Packs gather into layers on a wide conveyor belt, which slides over a fixed bed. This part is one length of that bed.

- Side plates stand 1,270 mm apart; the bed is joined to them at its two ends only.
- The sliding surface fills 1,787 mm along the belt's run, in equal lengths. 90 lengths a year are needed, for 30 machines.
- The belt is 1,240 mm wide and 5 thick. Its returning run passes at least 81 mm below the sliding surface.
- A full layer weighs 180 kg and covers 1,040 mm along the run. The surface should sag by less than 2 mm under it.
- No edge may face the belt.
- Wet hall, with spilt drink.

The bed spans 1,270 mm with nothing under its middle. A flat 4.76 mm sheet would sag by some 25 mm, so it needs ribs. Folding both long edges down 55 mm makes them from the same sheet, and the bends give the belt a rounded edge to run on to.

Three lengths of 596 mm fill the run. One long piece would have ribs only at its far ends; three put a pair at every joint. The flanges end 26 mm above the returning belt.

One length carries at most 596 / 1,040 of a layer, about 1,010 N. The folded section has 415,000 mm⁴, so it sags 0.3 mm; between its ribs the sheet gives about 1 mm more, by estimate. The material is 304, laser cut and bent, left bare because the belt would rub off any paint. The ends are welded to the side plates.

The part in CadQuery (millimetres):

```python
"""Grouping bed."""

import cadquery as cq

T5 = 4.76
BEND_RADIUS = 6
WIDE_HALF = 635
DRUM = -1310
ROLLER = 605
TIES = (-1050, -330, 400)
DEPTH = 55

bed_span = (DRUM + 70, ROLLER - 58)
half = (bed_span[1] - bed_span[0]) / len(TIES) / 2

inside = (
    cq.Workplane("XY", origin=(0, 0, -DEPTH))
    .box(2 * WIDE_HALF, 2 * (half - T5), DEPTH - T5, centered=(True, True, False))
    .edges("|X and >Z")
    .fillet(BEND_RADIUS)
)
bed = (
    cq.Workplane("XY", origin=(0, 0, -DEPTH))
    .box(2 * WIDE_HALF, 2 * half, DEPTH, centered=(True, True, False))
    .edges("|X and >Z")
    .fillet(BEND_RADIUS + T5)
    .cut(inside)
)

result = bed
```
